The backbone of a self-balancing scooter: it joins two wheels and carries the rider, a figure and the electronics. Datum: its middle; x across, y to the back, z above the floor, in mm.

- Axles: 16 thick, axis z 86, flat 6.5 below it, held from their inner ends at x 180 to x 214 on both sides. The motor leads come out of these ends and go down through the plate. Clamp plates pull from below on four M6 at x 188 and 204, y ±13.5, with 18 kN.
- Wheel load in a bump: 1,665 N at x 272.
- Pedal load bars: 120 × 16, undersides at z 89, centred at x ±150, y ±54, each on two M5 from below at x ±142 and ±158. They carry the rider; their ends bend 0.4, then stop.
- Cable grommets: six 20 mm holes, at x ±64, y ±54.5 and at x ±12.5, y 49.
- Figure: four M6 on a 40 square at the middle, seat z 87; 36 N·m. Its cable plugs in from below, through a 23 mm hole.
- Below: battery 137 × 94, top z 82, centred at x −101; circuit board 124 × 108, top z 79, centred at x 96. The battery's strap takes four M4 at x −121 and −81, y ±57, z 72; the board four M3 at x 39 and 153, y ±47. The board sheds its heat upward through two thermal pads 84 × 14 × 2, centred at x 96, y ±34 and pressed to 1.75. Converter 40 × 34, top z 79, centred at x 0, y −45, on two M3 at x ±23.5.
- Display board: underside z 96, two 2.9 tapping screws at x ±17, y −68.
- Top shell: rests at z 87, eight 2.9 tapping screws from below at x ±70 and ±204, y ±77.
- Bottom cover: eight M4 at x ±30 and ±196, y ±58, seats z 58.
- Room: 470 × 180, z 50 to 110.
- 3,000 a year.

The bump sets the section: 1,665 N × 122 mm from wheel to load bar is 203 N·m. A 3 mm plate, 428 × 168 mm, has a wall along front and back that reaches down to z 57.5, outside the battery and the board. Together they give about 1,600 mm³ at the cable holes, so 127 MPa, and A380 yields at about 160.

With so many seats and bosses at different heights, and 3,000 a year, die casting is the natural choice. Walls and ribs taper by 1 to 2°.

Over each axle the casting rises to a crown, crossed by two ribs 7 mm wide at their root, which take the clamp's pull and the wheel's moment. The half-round seats are milled from below. The pads for the load bars stand 2 mm above the plate, and the stops 0.4 mm lower. One tool cuts both from above, so that the small gap holds.

The part in build123d (millimetres):

```python
"""Frame."""

import math
from build123d import *

AXLE_Z = 86
AXLE_D = 16
FRAME_X, FRAME_Y, FRAME_Z, FRAME_TOP, CAST_DRAFT = 214, 84, 84, 87, 2
FRAME_WALL_Y, FRAME_WALL, RIB_DRAFT, FRAME_LOW, FRAME_RIB_Y, BLIND_THREAD = 68, 4.4, 1.5, 58, 29, 10
SEAT_X, SEAT_FACE, CROWN_TOP, BOSS_TOP, SEAT_RIBS = 178, 81, 100, 98, (181.4, 196, 210.4)
SEAT_RIB, SEAT_RIB_Y, SEAT_RIB_TOPS = 7, (43, 26), (105, 108.5)  # the ribs over the axle: root width, half lengths at root and top, and heights
LEAD_WINDOW, CURB, CURB_TOP = (15, 20), 3, 89  # the motor leads' way down, and the curb that keeps drips out of it
MIDDLE_RIB_X, MIDDLE_RIB_LOW, PLUG_HOLE = 30, 66, 23
CLAMP_SCREWS = [(x, y) for x in (188, 204) for y in (-13.5, 13.5)]
SHELL_SCREWS, SHELL_SCREW_Z = [(x, y) for x in (-204, -70, 70, 204) for y in (-77, 77)], 82
GROMMET, PEDAL_GROMMET = (15, 20, 24), (64, 54.5)  # bore, hole and flange: the plugs pass through
COVER_SCREWS = [(x, y) for x in (-SEAT_RIBS[1], -MIDDLE_RIB_X, MIDDLE_RIB_X, SEAT_RIBS[1]) for y in (-58, 58)]
SENSOR = (120, 16, 10)
SENSOR_X = 150
SENSOR_Y = 54
SENSOR_PAD, SENSOR_Z = 30, FRAME_TOP + 2  # each bar is screwed to a pad by its middle, and both ends are free to bend
STOP, STOP_REACH, STOP_GAP = (8, 12), 56, 0.4  # each end of a bar lands on an overload stop at 420 to 490 N
SENSOR_SCREWS, PEDAL_SCREWS = ([(SENSOR_X + s * reach, t * SENSOR_Y) for s in (-1, 1) for t in (-1, 1)] for reach in (8, 50))
BATTERY = (137, 94, 44)  # 18650 cells lie 2 long, 5 wide and 2 high, under their protection board
BATTERY_X = -101
BATTERY_PLAY = 0.5
HOLDER_SCREWS = [(x, y) for x in (-20, 20) for y in (-57, 57)]
HOLDER_Z = 72
MAIN_X = 96
MAIN_Z = 79
MAIN_SCREWS, HEAT_PAD, HEAT_PAD_Y, HEAT_GAP = [(x, y) for x in (-57, 57) for y in (-47, 47)], (84, 14, 2), 34, 1.75
DISPLAY_BOARD_Y = -60
DISPLAY_Z = 96
DISPLAY_HOLES = [(-17, -8), (17, -8)]
CONVERTER_Y = -45
CONVERTER_SCREW_X = 23.5
SOCKET_SCREWS, SOCKET_SEAT_Z = [(x, y) for x in (-20, 20) for y in (-20, 20)], 76
PANEL_X = 12.5
PANEL_Y = 49
CUT = Mode.SUBTRACT


def slope(angle):
    return math.tan(math.radians(angle))


def cones(plane, spots, d, start, end, draft):
    """Round pins along the plane's normal, d across at start, widening by draft toward end."""
    length, way = abs(end - start), plane.z_dir * math.copysign(1, end - start)
    feet = [Plane(plane.from_local_coords((*spot, start)), z_dir=way) for spot in spots]
    return [Solid.make_cone(d / 2, d / 2 + length * slope(draft), length, foot) if draft else Solid.make_cylinder(d / 2, length, foot) for foot in feet]


def posts(plane, spots, d, start, end, draft=0.0, mode=Mode.ADD):
    """Bosses or holes in the piece that is being built."""
    add(cones(plane, spots, d, start, end, draft), mode=mode)


def rib(a, b, thick, root, tip, draft, plane=Plane.XY):
    """A drafted wall from a to b, thick at its root."""
    along = Vector(*b) - Vector(*a)
    base = plane.offset(root) * Pos((Vector(*a) + Vector(*b)) / 2) * Rot(Z=math.degrees(math.atan2(along.Y, along.X))) * Face.make_rect(along.length, thick)
    return Solid.extrude_taper(base if tip > root else -base, plane.z_dir * (tip - root), draft)


def prism(face, plane, start, end):
    return Solid.extrude(plane.offset(start) * face, plane.z_dir * (end - start))


def both(shape):
    return [shape, shape.mirror(Plane.YZ)]


GROMMETS = [*((s * PEDAL_GROMMET[0], t * PEDAL_GROMMET[1]) for s in (1, -1) for t in (-1, 1)), (PANEL_X, PANEL_Y), (-PANEL_X, PANEL_Y)]


def frame_holes():
    """Tapped holes: spots, lower face, thread and upper face."""
    shift = lambda spots, dx: [(x + dx, y) for x, y in spots]
    return [(CLAMP_SCREWS + [(-x, y) for x, y in CLAMP_SCREWS], SEAT_FACE, 6, BOSS_TOP), (COVER_SCREWS, FRAME_LOW, 4, FRAME_TOP),
            (shift(HOLDER_SCREWS, BATTERY_X), HOLDER_Z, 4, FRAME_TOP), (shift(MAIN_SCREWS, MAIN_X), MAIN_Z, 3, SENSOR_Z),
            ([(s * CONVERTER_SCREW_X, CONVERTER_Y) for s in (-1, 1)], MAIN_Z, 3, FRAME_TOP)]


def axle_seat(stock=0.0):
    r = AXLE_D / 2 - stock
    with BuildSketch() as seat:
        with BuildLine():
            Polyline((-r, AXLE_Z), (-r - stock / 2, SEAT_FACE - 1), (r + stock / 2, SEAT_FACE - 1), (r, AXLE_Z))
            ThreePointArc((r, AXLE_Z), (0, AXLE_Z + r), (-r, AXLE_Z))
        make_face()
    return prism(seat.sketch.face(), Plane.YZ, SEAT_X - 1, FRAME_X + 2)


def seat_rib(x, top):
    """Carries the clamp's pull and the wheel's moment over the axle."""
    root = FRAME_TOP - 0.5
    sizes = [(root, SEAT_RIB, SEAT_RIB_Y[0]), (top, SEAT_RIB - 2 * (top - root) * slope(1), SEAT_RIB_Y[1])]
    return Solid.make_loft([Pos(x, 0, z) * Wire.make_rect(thick, 2 * half) for z, thick, half in sizes], True)


def frame_casting(stock=0.0):
    """Plate, walls, ribs, bosses and axle seats; stock lies in the seats, and on the sensors' pads and stops."""
    down = lambda a, b, low=FRAME_LOW, thick=4: rib(a, b, thick, FRAME_Z + 0.5, low, RIB_DRAFT)
    end, battery_end = SEAT_RIBS[-1], BATTERY[0] / 2 - BATTERY_X + BATTERY_PLAY
    with BuildPart() as half:
        add(Solid.extrude_taper(Pos((SEAT_X + FRAME_X) / 2 - 0.5, 0, FRAME_Z) * Face.make_rect(FRAME_X - SEAT_X - 1, AXLE_D + 9), (0, 0, CROWN_TOP - FRAME_Z), CAST_DRAFT))
        add([down((SEAT_X + 1, s * 10), (FRAME_X - 2, s * 10), SEAT_FACE, 5) for s in (-1, 1)])
        posts(Plane.XY, CLAMP_SCREWS, 12.4, FRAME_Z + 1, BOSS_TOP, -CAST_DRAFT)
        posts(Plane.XY, CLAMP_SCREWS, 12, SEAT_FACE, FRAME_Z + 1, CAST_DRAFT)
        add([seat_rib(x, top) for x, top in zip(SEAT_RIBS[::2], SEAT_RIB_TOPS)])
        add([down((x, s * FRAME_RIB_Y), (x, s * FRAME_WALL_Y), FRAME_LOW + 1, 4.4) for x in SEAT_RIBS for s in (-1, 1)])  # and on to the walls
        for s in (-1, 1):
            add(down((battery_end, s * FRAME_RIB_Y), (end + 2.4, s * FRAME_RIB_Y), FRAME_LOW + 0.5))  # its end stops the battery
            add(down((SOCKET_SCREWS[-1][0], s * SOCKET_SCREWS[-1][1]), (MIDDLE_RIB_X, s * SOCKET_SCREWS[-1][1]), SOCKET_SEAT_Z + 1, 5))
            add(rib((SENSOR_X - SENSOR_PAD / 2, s * SENSOR_Y), (SENSOR_X + SENSOR_PAD / 2, s * SENSOR_Y), SENSOR[1] + 1, FRAME_TOP - 0.5, SENSOR_Z + stock, 5))  # pad under a sensor bar
            for x in (SENSOR_X - STOP_REACH, SENSOR_X + STOP_REACH):
                add(rib((x - STOP[0] / 2, s * SENSOR_Y), (x + STOP[0] / 2, s * SENSOR_Y), STOP[1], FRAME_TOP - 0.5, SENSOR_Z - STOP_GAP + stock, 5))
        add(rib((SEAT_X - LEAD_WINDOW[0] - CURB, 0), (SEAT_X + 2, 0), LEAD_WINDOW[1] + 2 * CURB + 0.4, FRAME_TOP - 0.5, CURB_TOP, 5))
        add(down((MIDDLE_RIB_X, -FRAME_WALL_Y), (MIDDLE_RIB_X, FRAME_WALL_Y), MIDDLE_RIB_LOW))  # under the column's foot
    with BuildPart() as frame:
        with BuildSketch(Plane.XY.offset(FRAME_Z)):
            RectangleRounded(2 * FRAME_X, 2 * FRAME_Y, 6)
        extrude(amount=FRAME_TOP - FRAME_Z, taper=1)
        add(both(half.part))
        add([down((-end - 2.5, s * FRAME_WALL_Y), (end + 2.5, s * FRAME_WALL_Y), FRAME_LOW - 0.5, FRAME_WALL) for s in (-1, 1)])
        for spots, low, d, _ in frame_holes()[1:]:
            posts(Plane.XY, spots, d + 3.6, low, FRAME_Z + 0.5, 1.5)
        display = [(x, DISPLAY_BOARD_Y + y) for x, y in DISPLAY_HOLES]
        posts(Plane.XY, display, 6.4, DISPLAY_Z, FRAME_TOP - 0.5, 1.5)
        posts(Plane.XY, display, 2.5, DISPLAY_Z - 6.5, DISPLAY_Z + 0.5, 1.2, CUT)
        add([Solid.extrude_taper(Pos(MAIN_X, s * HEAT_PAD_Y, FRAME_Z + 0.5) * -Face.make_rect(HEAT_PAD[0] + 1, HEAT_PAD[1] + 1), (0, 0, MAIN_Z + HEAT_GAP - FRAME_Z - 0.5), 5) for s in (-1, 1)])
        posts(Plane.XY, SOCKET_SCREWS, 12, SOCKET_SEAT_Z, FRAME_Z + 0.5, CAST_DRAFT)
        posts(Plane.XY, SOCKET_SCREWS, 6.5, SOCKET_SEAT_Z, FRAME_TOP + 1, 1.5, CUT)
        add(both(axle_seat(stock)), mode=CUT)
        if stock:
            for spots, low, d, top in frame_holes()[:1]:
                posts(Plane.XY, spots, 0.62 * d, top + 1, low - 1, 1.2, CUT)  # cored ahead of the tap drill
        add(both(Solid.extrude_taper(Pos(SEAT_X - LEAD_WINDOW[0] / 2, 0, FRAME_Z) * Face.make_rect(*LEAD_WINDOW), (0, 0, CURB_TOP - FRAME_Z + 1), -CAST_DRAFT)), mode=CUT)  # motor leads
        posts(Plane.XY, [(0, 0)], PLUG_HOLE, FRAME_Z, FRAME_TOP + 1, 3, CUT)  # the column's plug
        posts(Plane.XY, GROMMETS, GROMMET[1], FRAME_Z, FRAME_TOP + 1, 2, CUT)
        posts(Plane.XY, SHELL_SCREWS, 7.6, SHELL_SCREW_Z, FRAME_Z + 0.5, 3)
        posts(Plane.XY, SHELL_SCREWS, 3.3, SHELL_SCREW_Z, FRAME_TOP + 1, 2, CUT)
        posts(Plane.XY, SENSOR_SCREWS + [(-x, y) for x, y in SENSOR_SCREWS], 5.5, FRAME_Z, SENSOR_Z + 1, 2, CUT)
    return frame.part


with BuildPart() as frame:
    add(frame_casting())
    for spots, low, d, top in frame_holes():
        through = top - low < 5 * d
        posts(Plane.XY, spots, d, low - 1, top + 1 if through else low + BLIND_THREAD, mode=CUT)
        if not through:
            posts(Plane.XY, spots, 3.3, low, low + BLIND_THREAD + 3, mode=CUT)

result = frame.part
```
